This part closes the reducer in one cheek of a robot's wrist fork and carries the input shaft's outer bearing. z = 0 is the cheek's seat, and z points outward.

- Cheek: recess 76 mm across, 6 mm deep; six M3 threads on a 69 mm circle, from 0°; a 3 mm setting pin 34.5 mm from the axis, at −90°.
- Reducer, below z = 0: mouth 33 mm. Six M3 screws on a 55 mm circle, from 30°, stand 3 mm out of its face and need threads. Torque 23 N m peak.
- Shaft: collar 10 mm across from z = −5 to 0, with a 10 × 14 × 3 seal; bearing 8 × 16 × 5 from z = 0, thrust about 45 N both ways.
- A pulley turns at z = 6, recessed to 7.5 within 31 mm diameter.
- Grease inside, a dry belt outside. Grease needs an outlet 12 mm from the axis, at 180°.
- 1,500 a year.

Screws that reach only 3 mm into the part, and a fine groove near its edge, call for steel, so the cap is turned from C45 and blackened. It is 75 mm across and 5 mm thick.

A 32.96 mm spigot, 4.5 mm long, enters the reducer's mouth and makes bearing and reducer concentric. Its 14 mm bore takes the seal. Because the thrust changes direction, the bearing sits between the 1 mm shoulder at that bore and a snap ring. The ring's groove lies beyond the plate's thickness, so a 19 mm boss stands 2 mm up to carry it, and stays 0.5 mm clear of the pulley.

An O-ring groove in the underside lies inside the 55 mm screw circle, so grease cannot creep out along the threads. The outlet is an M4 thread through plate and spigot. The setting pin passes through a 3.4 mm hole, which leaves 1.3 mm of metal to the rim.

The part in CadQuery (millimetres):

```python
"""J5 cap."""

import cadquery as cq

CLEARANCE = {3: 3.4, 4: 4.5, 5: 5.5, 6: 6.6, 8: 9, 10: 11, 12: 13.5, 16: 18}
SLIP = 0.04
SMALL_GROOVE = (2, 1.15)
WAVE_17 = {"case_pcd": 55, "case_m": 3}
WAVE_HUB = (5, 12)
WAVE_MOUTH = 33
WAVE_SPIGOT = WAVE_HUB[0] - 0.5
BEARING_688 = (8, 16, 5)
J5_SEAL = (10, 14, 3)
BEARING_SEAT_D = BEARING_688[1] - 0.008
J5_CAP_D = 75
J5_CAP_PCD = 69
CAP_T = 5
J5_SNAP_RING, J5_SNAP_GROOVE_W = (13.2, 16.6, 1), 1.1  # SB 16, as it sits in its groove over the J5 shaft's held bearing
J5_CAP_BOSS = (19, 2)
J5_O_RING = (39.5, 1.5)
WRIST_OUTLET_R = 12

J5_ZERO_AT = (0, J5_CAP_PCD / 2)


def ring_groove(outside, z, w):
    return cq.Workplane("XY", origin=(0, 0, z)).circle(outside / 2).extrude(w)


def face_groove(o_ring, size):
    d, (w, deep) = sum(o_ring), size
    return cq.Workplane("XY").circle((d + w) / 2).circle((d - w) / 2).extrude(deep)


def make_j5_cap():
    """Holds the J5 reducer in its cheek, the input shaft's seal, its bearing between a shoulder and a snap ring, and the grease outlet."""
    spigot, (boss, high) = WAVE_MOUTH - SLIP, J5_CAP_BOSS
    top = cq.Workplane("XY", origin=(0, 0, CAP_T))
    boss_top = cq.Workplane("XY", origin=(0, 0, CAP_T + high))
    return (
        cq.Workplane("XY")
        .circle(J5_CAP_D / 2)
        .extrude(CAP_T)
        .edges("%CIRCLE")
        .chamfer(0.3)
        # spigot and boss
        .union(cq.Workplane("XY").circle(spigot / 2).extrude(-WAVE_SPIGOT))
        .union(top.circle(boss / 2).extrude(high))
        # seal bore and bearing seat
        .copyWorkplane(boss_top)
        .hole(J5_SEAL[1])
        .copyWorkplane(boss_top)
        .hole(BEARING_SEAT_D, CAP_T + high)
        .faces("<Z or >Z")
        .edges()
        .chamfer(0.3)
        # snap ring and O-ring grooves
        .cut(ring_groove(J5_SNAP_RING[1], BEARING_688[2], J5_SNAP_GROOVE_W))
        .cut(face_groove(J5_O_RING, SMALL_GROOVE))
        # cap screws, and the zero mark's hole
        .copyWorkplane(top)
        .polarArray(J5_CAP_PCD / 2, 0, 360, 6)
        .hole(CLEARANCE[3])
        .copyWorkplane(top)
        .pushPoints([(0, -J5_ZERO_AT[1])])
        .hole(CLEARANCE[3])
        # reducer case screws
        .copyWorkplane(top)
        .polarArray(WAVE_17["case_pcd"] / 2, 30, 360, 6)
        .hole(WAVE_17["case_m"])
        # grease outlet, M4
        .copyWorkplane(top)
        .pushPoints([(-WRIST_OUTLET_R, 0)])
        .hole(4)
    )


result = make_j5_cap()
```
